Something has to keep a toothed belt from wandering off the lower end of its return wheel, in a housing that acid fumes can enter. The wheel ends in a spigot 11.6 mm across and 1.7 mm long, of which about 0.9 mm will be rolled outward to hold this piece against the tooth ends; the belt's back runs on a circle 19.3 mm across, and the wheel turns in a notch 25 mm wide. The belt only brushes against it with a few newtons, and 200 are needed a year.

A flat ring is all this takes. It is laser cut from 0.8 mm stainless sheet, which resists the fumes without a coating that the belt would rub off.

The outside is 20 mm, so it stands about 0.3 mm above the belt's back all round and still clears the notch by 2.5 mm on each side. The hole is 11.7 mm, 0.1 mm over the spigot, so the ring drops on and stays nearly central while the spigot is rolled. At 0.8 mm thick it leaves 0.9 mm of spigot to roll over.

Tumbling takes off the burr that would otherwise cut the belt's edge.

The part in CadQuery (millimetres):

```python
"""Idler flange."""

import cadquery as cq

X_FLANGE_D = 20
X_FLANGE_T = 0.8
SPIGOT_D = 11.6  # carries the idler's lower flange, and its end is rolled over it

hole = SPIGOT_D + 0.1

result = cq.Workplane("XY").circle(X_FLANGE_D / 2).circle(hole / 2).extrude(X_FLANGE_T)
```
